One leg of a model aeroplane's main landing gear, which also has to be its spring. Measures are y out from the centre plane, z up from the floor and x from the axle line, in mm.

- Root: under a flat plate at z = 112.8 that reaches to y = 34, between rails 22.2 apart. Two 2.9 mm screws at x ±5.5, y 7.5. The other leg begins at the centre plane.
- It leaves the body at about y = 40.
- Wheel: centre at y 169, z 36.2, its axle rising outward by 3°. The M3 axle's inner nut bears on the leg 13.3 inboard of the wheel's centre. The tyre touches the ground at about y = 166.
- A level landing puts 0.5 J into each leg; it must spring back.
- A rut may push back on the axle with 10 N.
- 40,000 a year, left and right.

The leg bends from the plate's edge at y = 34, so the lever to the tyre is 132 mm. A strip 22 mm wide and 1.6 mm thick has a section modulus of 9.4 mm³ there. I estimate its stiffness as a tapering cantilever at 0.57 N/mm. Then 0.5 J gives a force of √(2 × 570 × 0.5) = 24 N and a stress of 24 × 132 / 9.4 = 337 MPa. Aluminium 7075-T6 yields near 500 MPa and springs back; 6061-T6, near 275, would not.

Width falls from 22 to 13 mm towards the wheel, where the moment is small. The end is rounded about the axle hole.

It is stamped from strip and bent twice, at 10 mm inside radius, because this hard temper cracks in tight bends. The holes are 3.2 mm. The leg is symmetrical fore and aft, so turned round it fits the other side.

CAD program (FreeCAD, mm):

```python
"""Main leg."""

import math
import FreeCAD as App
import Part
from FreeCAD import Vector

HUB_IN = 10.7
WHEEL_PLAY = 0.2
TRACK, CAMBER, AXLE_Z = 338, 3, 36.2
LEG_T, LEG_Z, LEG_ROOT_W, LEG_TIP_W, LEG_FROM, LEG_BEND_Y, LEG_KNEE, LEG_BEND_R = 1.6, 112, 22, 13, 0.5, 44, 22, 10
LEG_ROOT_R, LEG_SCREWS, LEG_HOLE = 1.5, [(-5.5, 7.5), (5.5, 7.5)], 3.2

AXLE = App.Placement(Vector(0, TRACK / 2, AXLE_Z), App.Rotation(Vector(1, 0, 0), CAMBER - 90))
M3_NUT_H = 2.4
LEG_FACE = -HUB_IN - WHEEL_PLAY - M3_NUT_H
LEG_LINE = [Vector(0, LEG_FROM, LEG_Z), Vector(0, LEG_BEND_Y, LEG_Z), *(AXLE.multVec(Vector(0, y, LEG_FACE - LEG_T / 2)) for y in (-LEG_KNEE, LEG_TIP_W / 2))]
LEG_TAPER = (LEG_BEND_Y + 3, LEG_LINE[2].y - 6)  # y between which the leg narrows


def bent(points, radius, side):
    """The line through points in the YZ plane, rounded downwards at each corner and moved up by side."""
    def up(direction):
        return Vector(1, 0, 0).cross(direction)

    edges = []
    last = points[0] + up((points[1] - points[0]).normalize()) * side
    for before, corner, after in zip(points, points[1:], points[2:]):
        back, ahead = (before - corner).normalize(), (after - corner).normalize()
        reach = radius / math.tan(back.getAngle(ahead) / 2)
        centre = corner + back * reach + up(back) * radius
        start = corner + back * reach - up(back) * side
        middle = centre + (corner - centre).normalize() * (radius + side)
        stop = corner + ahead * reach + up(ahead) * side
        edges += [Part.LineSegment(last, start).toShape(), Part.Arc(start, middle, stop).toShape()]
        last = stop
    finish = points[-1] + up((points[-1] - points[-2]).normalize()) * side
    edges.append(Part.LineSegment(last, finish).toShape())
    return edges, points[0] + up((points[1] - points[0]).normalize()) * side, finish


root, _, knee, end = LEG_LINE
line = [*LEG_LINE[:3], end + (end - knee).normalize()]
w0, w1 = LEG_ROOT_W / 2, LEG_TIP_W / 2

# side view, as wide as the root and a little more
top, top_start, top_end = bent(line, LEG_BEND_R + LEG_T / 2, LEG_T / 2)
bottom, bottom_start, bottom_end = bent(line, LEG_BEND_R + LEG_T / 2, -LEG_T / 2)
profile = Part.Wire([
    *top,
    Part.LineSegment(top_end, bottom_end).toShape(),
    *bottom[::-1],
    Part.LineSegment(bottom_start, top_start).toShape(),
])
leg = Part.Face(profile).extrude(Vector(LEG_ROOT_W + 2, 0, 0))
leg.translate(Vector(-w0 - 1, 0, 0))

# plan view, with the root's corners rounded
plan = [(w0, root.y), (w0, LEG_TAPER[0]), (w1, LEG_TAPER[1]), (w1, TRACK)]
corners = [Vector(x, y, 0) for x, y in [*plan, *((-x, y) for x, y in plan[::-1])]]
upright = Part.Face(Part.makePolygon([*corners, corners[0]])).extrude(Vector(0, 0, 2 * LEG_Z))
root_edges = [e for e in upright.Edges
              if e.BoundBox.ZLength > LEG_Z and abs(e.CenterOfMass.y - root.y) < 0.01]
upright = upright.makeFillet(LEG_ROOT_R, root_edges)
leg = leg.common(upright)

# round tip and axle hole
depth = LEG_T + 2
base = LEG_FACE + 1 - depth
tip = Part.makeBox(2 * LEG_TIP_W, LEG_TIP_W, depth, Vector(-LEG_TIP_W, 0, base))
tip = tip.cut(Part.makeCylinder(w1, depth, Vector(0, 0, base)))
hole = Part.makeCylinder(LEG_HOLE / 2, depth, Vector(0, 0, base))
for tool in (tip, hole):
    leg = leg.cut(tool.transformed(AXLE.toMatrix()))

for x, y in LEG_SCREWS:
    leg = leg.cut(Part.makeCylinder(LEG_HOLE / 2, 2 * LEG_T, Vector(x, y, LEG_Z - LEG_T)))

result = leg
Part.show(result)
```
